The top of our small rover's sheet cover is full of windows. We need something behind them that keeps dust out.

Datum: middle of the top, x to the rear, y to the right, mm.
- Cover inside: 55 wide in x, 143 long in y, inner bend radius 1. The frame leaves a 0.5 gap under the sheet.
- Parachute release comes through x -3 to 20.5, y 25.5 to 61.5.
- Lamps shine through a 10 × 4 slot at (-5, 0), long in x.
- Antenna, 12 square, at (3.5, -51.5), amid four M2.5 screws 21 apart.
- 2.2 mm screws at (-5.4, 21.5), (-5.4, 54), (18, 21.5).
- Slide switch at (-16.5, 14.5), worked by fingertip.
- Button stems, 2.5 diameter, at (-17.3, -21.7) and (-17.3, -34.5).
- Five thin wires rise near (11.5, 9.5).

Apart from the screws' clamping it carries no load. Ten a year.

The gap sets the thickness, so this is 0.5 mm PET film, laser-cut flat. The many openings then cost no tooling, and film this thin needs no fold or rib.

The sheet is 53 × 139 mm. Its long edges stop 1 mm short of the cover's side walls, which keeps them off the 1 mm inner bend so that the film lies flat.

The release, lamp slot and screws get openings that match the cover's. The antenna gets a 13 mm square, 0.5 mm clear all round. The switch has a 13 × 24 mm opening, because a fingertip has to reach it. Each button stem has a 4 mm hole of its own, 0.75 mm clear. The film stays whole beside these holes, as a strip cut out there, 6.5 × 22 mm, would lie open to dust under a window and serve nothing. The wires pass an 11 × 8 mm opening. Everywhere else the film stays whole behind the windows.

The switch, lamp and wire openings have to stay, and still let some dust in, as does the 0.75 mm gap round each button stem.

CAD program (FreeCAD, mm):

```python
"""Top liner."""

import FreeCAD as App
import Part
from FreeCAD import Vector

M2_CLEAR = 2.4
M25_CLEAR = 2.9
LINER_T, LINER_HALF, LINER_L = 0.5, 26.5, 139
TOP_R = 1.5
LAMP_SLOT_X, LAMP_SLOT_L, LAMP_SLOT_W = -5, 10, 4
RELEASE_WINDOW = (-3, 20.5, 25.5, 61.5)
LINER_OPENINGS = [(-24, -11, 4, 28), (6.5, 17.5, 5, 13)]  # switch, wires
HOUSING_SCREWS = [(-5.4, 21.5), (-5.4, 54), (18, 21.5)]
GPS_X = 3.5
GPS_Y = -51.5
GPS_PITCH = 21
PATCH = 12
PATCH_ROOM = 0.5
GPS_SCREWS = [(GPS_X + i * GPS_PITCH / 2, GPS_Y + j * GPS_PITCH / 2) for i in (-1, 1) for j in (-1, 1)]
BUTTONS_AT = [(-17.3, -21.7), (-17.3, -34.5)]
STEM_D = 2.5


def rounded_box(x0, x1, y0, y1, radius):
    box = Part.makeBox(x1 - x0, y1 - y0, LINER_T, Vector(x0, y0, 0))
    upright = [e for e in box.Edges if e.BoundBox.ZLength > LINER_T / 2]
    return box.makeFillet(radius, upright)


def slot(x, y, length, width):
    r = width / 2
    half = length / 2 - r
    a, b = Vector(x - half, y - r, 0), Vector(x + half, y - r, 0)
    c, d = Vector(x + half, y + r, 0), Vector(x - half, y + r, 0)
    wire = Part.Wire([
        Part.LineSegment(a, b).toShape(),
        Part.Arc(b, Vector(x + length / 2, y, 0), c).toShape(),
        Part.LineSegment(c, d).toShape(),
        Part.Arc(d, Vector(x - length / 2, y, 0), a).toShape(),
    ])
    return Part.Face(wire).extrude(Vector(0, 0, LINER_T))


def holes(points, radius):
    return [Part.makeCylinder(radius, LINER_T, Vector(x, y, 0)) for x, y in points]


def shared_openings():
    """What passes through both the cover's top and its liner."""
    room = PATCH / 2 + PATCH_ROOM
    return [
        rounded_box(*RELEASE_WINDOW, TOP_R),
        slot(LAMP_SLOT_X, 0, LAMP_SLOT_L, LAMP_SLOT_W),
        rounded_box(GPS_X - room, GPS_X + room, GPS_Y - room, GPS_Y + room, 2 * PATCH_ROOM),
        *holes(GPS_SCREWS, M25_CLEAR / 2),
        *holes(HOUSING_SCREWS, M2_CLEAR / 2),
    ]


liner = rounded_box(-LINER_HALF, LINER_HALF, -LINER_L / 2, LINER_L / 2, 1)
openings = shared_openings()
openings += [rounded_box(*box, 1) for box in LINER_OPENINGS]
openings += holes(BUTTONS_AT, STEM_D / 2 + 0.75)
for opening in openings:
    liner = liner.cut(opening)

result = liner
Part.show(result)
```
